- Keeps eight coils off the steel in the front half of a stepper stator, and holds their turns in place. 24 V; the winding may reach 100 °C.
- Datum: the stack's front face, z = 0, +z outward. The stack is 23 mm long, and a second insulator enters from the far end to the same depth.
- Poles: eight, 3.5 mm wide. The back of each shoe, 9.6 mm wide, lies 14.8 mm from the axis at the pole and slopes inward by 20°. The slots' outer flats are 37 mm apart.
- Coils: 36 turns of 0.38 mm wire, wound tight by a needle. They build up 3.4 mm at the outside of the slot and 2.1 at the shoe.
- End cap: its floor is at z = 5, and its central boss is 27.2 mm across.
- Must push in by hand.
- 20,000 needed a year.

A single PA6 moulding lines the front half of all eight slots, so there are no loose papers to place before winding.

The slot liners reach 11.4 mm down, which leaves 0.2 mm between the two insulators in the 23 mm stack. They are 0.82 mm thick at the root, with 0.03 mm of play to the steel. The 0.5° draft on both sides thins them to about 0.6 mm at the tip and lets them leave the mould.

Over each pole lies a saddle 0.85 mm thick, with its edges along the pole rounded to 0.65 mm so that the wire bends without being nicked. A guard on the shoe, 9.4 mm wide and 4.2 high, stops the turns from sliding into the bore. An octagonal wall holds them on the outside. It is 4.5 mm high: the coil ends rise to 4.25 mm there, and 0.5 mm remains to the cap's floor.

CAD program (build123d, mm):

```python
"""Front insulator."""

import math
from build123d import *

POLES = 8
SLOT_BACK_AF = 37.0
POLE_W = 3.5
SHOE_R, SHOE_ANGLE = 14.8, 20.0  # the back of a pole shoe, thickest at the pole, where it carries the flux of two teeth
LINER = 0.85
LINER_PLAY = 0.03
LINER_L = 11.4
LINER_DRAFT = 0.5
SHOE_GUARD_W, SHOE_GUARD_H = 9.4, 4.2
FRONT_WALL_H = 4.5
ON_BASE = (Align.CENTER, Align.CENTER, Align.MIN)


def tan(degrees):
    return math.tan(math.radians(degrees))


def polar(r, degrees):
    return r * math.cos(math.radians(degrees)), r * math.sin(math.radians(degrees))


def octagon(across_flats, corner_r=0.0):
    with BuildSketch() as outline:
        RegularPolygon(across_flats / 2, POLES, major_radius=False, rotation=180 / POLES)
        if corner_r:
            fillet(outline.vertices(), corner_r)
    return outline.sketch


def drafted(sketch, z, height, angle):
    """The sketch raised from z; its sides lean in by the angle."""
    with BuildPart() as body:
        with BuildSketch(Plane.XY.offset(z)):
            add(sketch)
        extrude(amount=height)
        sides = [f for f in body.faces() if abs(f.normal_at().Z) < 0.5]
        draft(sides, Plane((0, 0, z), z_dir=(0, 0, math.copysign(1, height))), angle)
    return body.part


def pole_corners(grow=0.0):
    """Half of a pole along +x, from the shoe's tip to the corner of the slot, grown all round."""
    side, back = POLE_W / 2 + grow, SLOT_BACK_AF / 2 - grow
    shoe = lambda y: SHOE_R + grow / math.cos(math.radians(SHOE_ANGLE)) - (y - POLE_W / 2) * tan(SHOE_ANGLE)
    return [(shoe(SHOE_GUARD_W / 2), SHOE_GUARD_W / 2), (shoe(side), side), (back, side), (back, back * tan(180 / POLES))]


def across_slot(corners):
    """The same corners on the next pole's side of the slot."""
    return [polar(math.hypot(x, y), 360 / POLES - math.degrees(math.atan2(y, x))) for x, y in reversed(corners)]


wall_h = FRONT_WALL_H

iron, wire, shoe = pole_corners(LINER_PLAY), pole_corners(LINER), pole_corners(-0.2)
flip = lambda corners: [(x, -y) for x, y in reversed(corners)]
with BuildSketch() as liner:
    Polygon(*iron, *across_slot(iron)[1:], *across_slot(wire)[::-1], *wire[-2::-1], align=None)
    fillet([liner.vertices().sort_by_distance(p)[0] for p in wire[1:] + across_slot(wire)[1:-1]], LINER / 2)
with BuildSketch() as guard:
    Polygon(*wire[:2], *flip(wire[:2]), *flip(shoe[:2])[::-1], *shoe[1::-1], align=None)
with BuildSketch() as wall:
    add(octagon(2 * iron[2][0]))
    add(octagon(2 * wire[2][0], LINER / 2), mode=Mode.SUBTRACT)
with BuildPart() as saddle:
    with Locations(((SHOE_R + SLOT_BACK_AF / 2) / 2, 0)):
        Box(SLOT_BACK_AF / 2 - SHOE_R - LINER, POLE_W + 2 * LINER, LINER, align=ON_BASE)
    fillet(saddle.edges().filter_by(Axis.X).group_by(Axis.Z)[-1], LINER - 0.2)
with BuildPart() as body:
    add(drafted(wall.sketch, 0, wall_h, LINER_DRAFT))
    with PolarLocations(0, POLES):
        add(drafted(guard.sketch, 0, SHOE_GUARD_H, LINER_DRAFT))
        add(saddle.part)
        add(drafted(liner.sketch, 0, -LINER_L, LINER_DRAFT))

result = body.part
```
